A gantry column has a hollow shaft with 10 mm walls and, on its outer side, a flared foot that spreads sideways load into the base. This part closes the flare's sloping side. It rests on two upright triangular cheeks, 10 mm thick, whose outer faces are 748 mm apart. Measured from the corner where shaft and foot plate meet, the cheeks run 550 mm out along the foot plate and 1275 mm up the shaft. The part is joined to both cheeks, which are joined to the foot plate and the shaft. The worst sideways force on the column is 20 kN, 3.75 m above the foot plate; the shaft's far wall is 730 mm inside the near one. It stands indoors in a dusty hall. We need 80 a year.

The sideways force makes 75 kNm at the foot. Over the 1280 mm from the shaft's far wall to the flare's toe, that is 59 kN upright, or 64 kN along the slope.

A flat plate does this. Its length is the slope itself, √(550² + 1275²) = 1389 mm, and its width is the 748 mm over the cheeks. In S235, 10 mm thick, it carries 64,000/7480 = 8.6 MPa, so strength does not set the thickness. I take the thickness of shaft and cheeks, so shaft and flare are cut from one sheet gauge.

It is laser-cut as a plain rectangle with square edges. The welds run along both cheeks and pass the force on to them, so the ends need no bevel.

CAD program (CadQuery, mm):

```python
"""Flare back."""

import math
import cadquery as cq

SHAFT_WALL = 10
FLARE, FLARE_W = (550, 1275), 748

t = SHAFT_WALL

result = cq.Workplane("XY").box(math.hypot(*FLARE), FLARE_W, t, centered=(False, True, False))
```
